- Lifts one corner of a 59 g drone, turning anticlockwise seen from above.
- Thrust: 14.8 g in hover near 19,000 rpm; at least 22 g at 25,400 rpm, where the motor has about 1.4 mN·m.
- Datum: the motor's front face, on the shaft's axis; mm upward.
- Shaft: 1.0 across, plain, end at 5.0. A boss 3 across stands 0.5 high round it.
- Collar round the shaft: bore 3.2, outside 5.2, top at 2.3.
- Nearest wall at blade height: 29.4 from the axis.
- It goes on and comes off by hand, without tools, and strikes furniture now and then.
- 400,000 a year.

The wall at 29.4 mm sets the size: a 27.5 mm radius leaves 1.9 mm. Moulded PP bends rather than breaks when it strikes something.

The two blades are 8.5 mm wide at their broadest. Their pitch falls from 22 degrees at the hub to 10 at the tip. I estimate 17 g at 20,000 rpm, so 17 x 1.27² = 27 g at full speed, to be tested. The outer blade is about 0.75 mm thick and runs out to a 0.3 mm edge.

A blade of about 0.1 g pulls outward with some 10 N at full speed. Over 3.4 mm² at the hub that is 3 MPa, which is little for PP.

The bore is 0.97 mm only over the shaft's last 1.8 mm and 1.02 mm below, so the shaft is guided before it is gripped. The blind end sets the height. A 2.6 mm spigot runs inside the collar with 0.3 mm all round.

The model, in CadQuery:

```python
"""Propeller CCW. The motor's front face is at z = MOTOR_Z, so heights here are 22.4 more than in the brief."""

import math
import cadquery as cq

MOTOR_Z = 22.4
SHAFT_E = 5
HUB_D, HUB_LOW, HUB_TOP = 4.2, 25.2, 31.1
HUB_BORE, HUB_GRIP, HUB_PILOT = 0.97, 1.8, 1.02  # the bore grips only the shaft's end: 30 N put it on or take it off
SPIGOT_D, SPIGOT_LOW, HUB_TAPER = 2.6, 23.4, 0.05
BLADE_Z, CAMBER = 27.3, 0.05
BLADE = [(0.9, 3.5, 22, 1.0), (4, 5.6, 18, 0.9), (8, 7.2, 15, 0.85), (12, 8.1, 14, 0.8), (16, 8.5, 13, 0.75), (19.5, 8.5, 12, 0.75), (22.5, 7.7, 11, 0.75),
         (24.7, 6.3, 11, 0.75), (26.2, 4.5, 10, 0.75), (27.1, 2.7, 10, 0.75), (27.5, 1.1, 10, 0.7)]
AEROFOIL, TRAILING_EDGE = [(-1, 0), (-0.8, 1), (0.1, 1), (0.75, 1), (1, 0.5)], 0.3  # (along the chord, share of the thickness over the trailing edge's)


def spline_through_knots(poles):
    """The clamped, uniform cubic B-spline with these poles, drawn through its points at the knots."""
    last = len(poles) - 3
    points = [poles[0]]
    for k in range(1, last):
        before = 1 / 4 if k == 1 else 1 / 6
        after = 1 / 4 if k == last - 1 else 1 / 6
        points.append(poles[k] * before + poles[k + 1] * (1 - before - after) + poles[k + 2] * after)
    points.append(poles[-1])
    tangents = [(poles[1] - poles[0]) * 3, (poles[-1] - poles[-2]) * 3]
    return cq.Edge.makeSpline(points, tangents=tangents, parameters=[float(k) for k in range(last + 1)], scale=False)


def airfoil(radius, chord, pitch, thick):
    """A blade's cambered section: a round nose toward +y, running out to a thin trailing edge."""
    plane = cq.Plane(origin=(radius, 0, BLADE_Z), xDir=(0, math.cos(math.radians(pitch)), math.sin(math.radians(pitch))), normal=(1, 0, 0))
    half = [(u, (TRAILING_EDGE + share * (thick - TRAILING_EDGE)) / 2) for u, share in AEROFOIL]
    poles = [(-1, 0), *half, *[(u, -v) for u, v in half[::-1]], (-1, 0)]
    points = [plane.toWorldCoords((u * chord / 2, CAMBER * chord * (0.6 - u * u) + v, 0)) for u, v in poles]
    return cq.Wire.assembleEdges([spline_through_knots(points)])


def make_propeller_ccw():
    end = MOTOR_Z + SHAFT_E
    rim = (HUB_D / 2 - HUB_TAPER, HUB_TOP - HUB_D / 2)
    dome = (rim[0] ** 2 + (HUB_D / 2) ** 2) / HUB_D  # radius of the round top, level at the axis
    hub = (
        cq.Workplane("YZ")
        .polyline([rim, (HUB_D / 2, BLADE_Z), (HUB_D / 2 - HUB_TAPER, HUB_LOW), (SPIGOT_D / 2, HUB_LOW), (SPIGOT_D / 2 - HUB_TAPER, SPIGOT_LOW),
                   (HUB_PILOT / 2 + 0.2, SPIGOT_LOW), (HUB_PILOT / 2, SPIGOT_LOW + 0.3), (HUB_PILOT / 2, end - HUB_GRIP - 0.2), (HUB_BORE / 2, end - HUB_GRIP), (HUB_BORE / 2, end), (0, end), (0, HUB_TOP)])
        .threePointArc((dome * math.sqrt(0.5), HUB_TOP - dome * (1 - math.sqrt(0.5))), rim)
        .close()
        .revolve(360, (0, 0), (0, 1))
    )
    blade = cq.Workplane(obj=cq.Solid.makeLoft([airfoil(*station) for station in BLADE]))
    return hub.union(blade).union(blade.rotate((0, 0, 0), (0, 0, 1), 180))


result = make_propeller_ccw()
```
